Please design the fixed handle and lower jaw of a hand crimper, 50,000 a year, for damp sites. Datum: pivot axis, x towards the dies, y towards this handle's back, z = 0 mid-plane, tool shut.

- Pivot pin 6 mm at (0, 0); jaw pin 4 mm at (36.3, −15.8).
- Pawl, 7.7 mm thick, on a 4 mm stud with a 3 mm tail to the rear, at (−93.2, 6.8); 3 mm spring rivet at (−110.5, 14.5).
- Guard screws M2.5, from the front, at (−56, 11.2) and (−32.5, 11.2).
- At the pivot the lever's cheeks straddle you, 12.4 mm apart; behind it they step in and run in line with yours. A 4 mm punch plate runs inside the jaw. Its holder wraps round the jaw from x = 19 on, 12.4 mm wide inside, with its floor at y = −22.3.
- The lever's lug must stop at y = 1, x −68.3 to −64.5.
- A cutter's flat back sweeps the plane z = 6 up to y = 3.4 and needs an edge to shear on.
- Flat cable must stop at z = 0, x −47 to −38.
- A soft grip, pocket 11.4 mm wide, y 10 to 20.5, pushes on to x = −150.

A jam puts 300 N at x = −125 and 1,030 N on the jaw pin.

A folded channel does all this in one piece: 2 mm C45 sheet, hardened to 45 HRC. It is 12 mm wide outside, which leaves 0.2 mm a side in the lever, and 8 mm inside, which leaves 0.15 mm a side for the pawl. The inside bend radius is 3 mm. The finished part is blackened; that alone doesn't stop rust on damp sites, so it must be kept oiled.

The back ends at x = −17.5 in a round relief of 2 mm radius, and the two cheeks run on as the jaw. They are 9.4 mm deep near the pin: 1,030 N × 17.6 mm / 59 mm³ ≈ 310 MPa.

The stop pad at y = 1 and the cutter's anvil at y = 2.4 are ground, so the blade laps the anvil by 1 mm. Beside the lug the pad is bevelled, to lift the blade's corner onto the cheek if the lever is pushed aside.

A tongue of the rear cheek steps 4 mm inwards to stop the cable at z = 0. Barbs 0.8 mm high on the inner edges hold the grip.

The part in FreeCAD (millimetres):

```python
"""Frame."""

import FreeCAD as App
import Part
from FreeCAD import Vector
from math import radians, sin, tan

PIN_X, PIN_Y = 36.3, 15.8  # the jaw pin lies at (PIN_X, -PIN_Y)
PIVOT_D = 6
PIN_D = 4
RIVET_HOLE = 3.1
RIVET_HEAD = 4.4
STUD_HOLE = 4.1
STUD_HEAD = 5.2
SCREW_D = 2.5
PAWL_AT = (-93.2, 6.8)
FRAME_ANCHOR = (-110.5, 14.5)
FRAME_RIVETS = [FRAME_ANCHOR]
GUARD_SCREWS = [(-56, 11.2), (-32.5, 11.2)]
STOP_Y = 1
LUG_RIGHT = -64.5
PAD_LEFT = -69.5
PAD_RIGHT = -62
RAMP_L, RAMP_DEPTH = 1, 0.6  # beside the lug the pad is bevelled, and lifts the cutter's corner onto the cheek if the lever is pushed aside
ANVIL_Y = 2.4
SHEET, HALF, BACK = 2, 6, 20.5  # thickness, half the outside width, outside of the back
BEND_R = 3  # the least that C45 bears
INSIDE, FOLD = HALF - SHEET, BACK - SHEET - BEND_R  # inner face of a cheek, and where its flat ends
TAIL, TAIL_LIP, LIP, TAPER_END = -150, 14, 10, -116  # the steel in the grips: its end, and its inner edge, which tapers
TANG = [(TAIL, FOLD, 0), (TAIL, TAIL_LIP, 1), (TAPER_END, LIP, 0),
        *[c for x in (-111, -105) for c in ((x - 4, LIP, 0), (x, LIP - 0.8, 0), (x, LIP, 0))]]  # barbs hold the grip
FRAME_BACK_END = -17.5
RELIEF_R = 2
THROAT = 10.5
JAW_TOP = -10.8
JAW_LOW = -20.2
JAW_END = 41.3
FRAME_HANDLE = [*TANG, (-100.5, LIP, 1), (-96, 2.1, 4.5), (-88.7, 2.1, 4.5), (-88.7, 8.5, 1), (-74, 8.5, 1)]
FRAME_JAW = [(-11, 0.4, 2), (-8.3, -19.5, 4), (-2, -23.7, 8), (16.5, -23, 1.5), (18.7, JAW_LOW, 1.5), (JAW_END, JAW_LOW, 4.6), (JAW_END, JAW_TOP, 4.6),
             (THROAT, JAW_TOP, 4), (THROAT, -2, 10), (2, 18.5, 8), (-12, 18.5, 2), (-14.5, FOLD, 2), (FRAME_BACK_END, FOLD, 0)]
BLADE_SEAT = [(PAD_LEFT, STOP_Y, 1), (PAD_RIGHT, STOP_Y, 0.5), (PAD_RIGHT, ANVIL_Y, 0.5), (-33.5, ANVIL_Y, 0.7), (-33.5, 0.8, 0.7)]
STRIP_L, TONGUE_LEFT, TONGUE_RIGHT, TONGUE_END, TONGUE_R = 6, -47.5, -37.3, -3, 1
TONGUE_ROOT, TONGUE_ANGLE, RELIEF_Y = 7.8, 45, 9.5
TONGUE_STEP = HALF + INSIDE - STRIP_L

FRAME_REAR = [*FRAME_HANDLE, (-72, 4, 1), (-56.3, 4, 1), (-56.3, 0.3, 1), (-52.9, 0.3, 1.5), (-52.9, RELIEF_Y, 3), (TONGUE_LEFT, RELIEF_Y, 1.5),
              (TONGUE_LEFT, TONGUE_ROOT, 0), (TONGUE_RIGHT, TONGUE_ROOT, 0), (TONGUE_RIGHT, RELIEF_Y, 1.5), (-33.5, RELIEF_Y, 2.5), (-30, 0.8, 2), *FRAME_JAW]
FRAME_FRONT = FRAME_HANDLE + BLADE_SEAT + FRAME_JAW

XY = App.Rotation()
YZ = App.Rotation(Vector(1, 1, 1), 120)  # turns x to y, y to z and z to x


def outline(corners, plane=XY, offset=0):
    """A face whose closed outline runs through corners (x, y, radius)."""
    points = [Vector(x, y, 0) for x, y, _ in corners]
    bends = []
    for i, (_, _, radius) in enumerate(corners):
        corner = points[i]
        if not radius:
            bends.append((corner, None, corner))
            continue
        before = (points[i - 1] - corner).normalize()
        after = (points[(i + 1) % len(points)] - corner).normalize()
        half_angle = before.getAngle(after) / 2
        reach = radius / tan(half_angle)
        middle = corner + (before + after).normalize() * (radius / sin(half_angle) - radius)
        bends.append((corner + before * reach, middle, corner + after * reach))

    at = bends[-1][2]
    edges = []
    for start, middle, end in bends:
        if (start - at).Length > 1e-6:
            edges.append(Part.LineSegment(at, start).toShape())
        if middle is not None:
            edges.append(Part.Arc(start, middle, end).toShape())
        at = end
    face = Part.Face(Part.Wire(edges))
    face.Placement = App.Placement(plane.multVec(Vector(0, 0, offset)), plane)
    return face


def countersunk(at, side, hole, head):
    """A countersunk hole through the front cheek (side 1) or the rear one (side -1)."""
    base, inwards = Vector(*at, side * HALF), Vector(0, 0, -side)
    sink = Part.makeCone(head / 2, hole / 2, (head - hole) / 2, base, inwards)
    return Part.makeCylinder(hole / 2, SHEET, base, inwards).fuse(sink)


# The back of the channel with its two bends
outer = BEND_R + SHEET
back = outline([
    (FOLD, HALF, 0), (BACK, HALF, outer), (BACK, -HALF, outer), (FOLD, -HALF, 0),
    (FOLD, -INSIDE, 0), (BACK - SHEET, -INSIDE, BEND_R), (BACK - SHEET, INSIDE, BEND_R), (FOLD, INSIDE, 0),
], YZ, TAIL).extrude(Vector(FRAME_BACK_END + RELIEF_R - TAIL, 0, 0))
back = back.cut(
    outline([(FRAME_BACK_END, FOLD, RELIEF_R), (0, FOLD, 0), (0, 2 * FOLD, 0), (FRAME_BACK_END, 2 * FOLD, 0)], offset=-BACK)
    .extrude(Vector(0, 0, 2 * BACK))
)

# The tongue, bent inwards from the rear cheek
slant = tan(radians(TONGUE_ANGLE / 2))
low, lead = SHEET / 2 - HALF, (BEND_R + SHEET / 2) * slant
root = TONGUE_ROOT - lead
knee = root - TONGUE_STEP / tan(radians(TONGUE_ANGLE))
shift = SHEET / 2 * slant
tongue_low, tongue_top = low + TONGUE_STEP - SHEET / 2, low + TONGUE_STEP + SHEET / 2
tongue = outline([
    (RELIEF_Y, -HALF, 0), (root - shift, -HALF, outer), (knee - shift, tongue_low, BEND_R), (TONGUE_END, tongue_low, 0),
    (TONGUE_END, tongue_top, 0), (knee + shift, tongue_top, outer), (root + shift, -INSIDE, BEND_R), (RELIEF_Y, -INSIDE, 0),
], YZ, TONGUE_LEFT).extrude(Vector(TONGUE_RIGHT - TONGUE_LEFT, 0, 0))
tip_edges = [e for e in tongue.Edges if e.BoundBox.YMax < TONGUE_END + 0.01 and e.BoundBox.ZLength > SHEET / 2]
tongue = tongue.makeFillet(TONGUE_R, tip_edges)

ramp = Part.Face(Part.makePolygon([
    Vector(LUG_RIGHT, STOP_Y, HALF - RAMP_DEPTH),
    Vector(LUG_RIGHT, STOP_Y + RAMP_L, HALF),
    Vector(LUG_RIGHT, STOP_Y, HALF),
    Vector(LUG_RIGHT, STOP_Y, HALF - RAMP_DEPTH),
])).extrude(Vector(PAD_RIGHT - LUG_RIGHT, 0, 0))

frame = (
    back
    .fuse(outline(FRAME_FRONT, offset=INSIDE).extrude(Vector(0, 0, SHEET)))
    .fuse(outline(FRAME_REAR, offset=-HALF).extrude(Vector(0, 0, SHEET)))
    .fuse(tongue)
    .removeSplitter()
    .cut(ramp)
)

# The pivot and the rivets go through both cheeks, and a stud's tail through the rear one; screws are tapped in the front one, as deep as a nut.
holes = [
    Part.makeCylinder(PIVOT_D / 2, 2 * HALF, Vector(0, 0, -HALF)),
    Part.makeCylinder(PIN_D / 2, 2 * HALF, Vector(PIN_X, -PIN_Y, -HALF)),
    *[countersunk(at, 1, RIVET_HOLE, RIVET_HEAD) for at in FRAME_RIVETS],
    *[Part.makeCylinder(SCREW_D / 2, SHEET, Vector(x, y, INSIDE)) for x, y in GUARD_SCREWS],
    countersunk(PAWL_AT, 1, STUD_HOLE, STUD_HEAD),
    *[countersunk(at, -1, RIVET_HOLE, RIVET_HEAD) for at in [*FRAME_RIVETS, PAWL_AT]],
]
for hole in holes:
    frame = frame.cut(hole)

result = frame.removeSplitter()
Part.show(result)
```
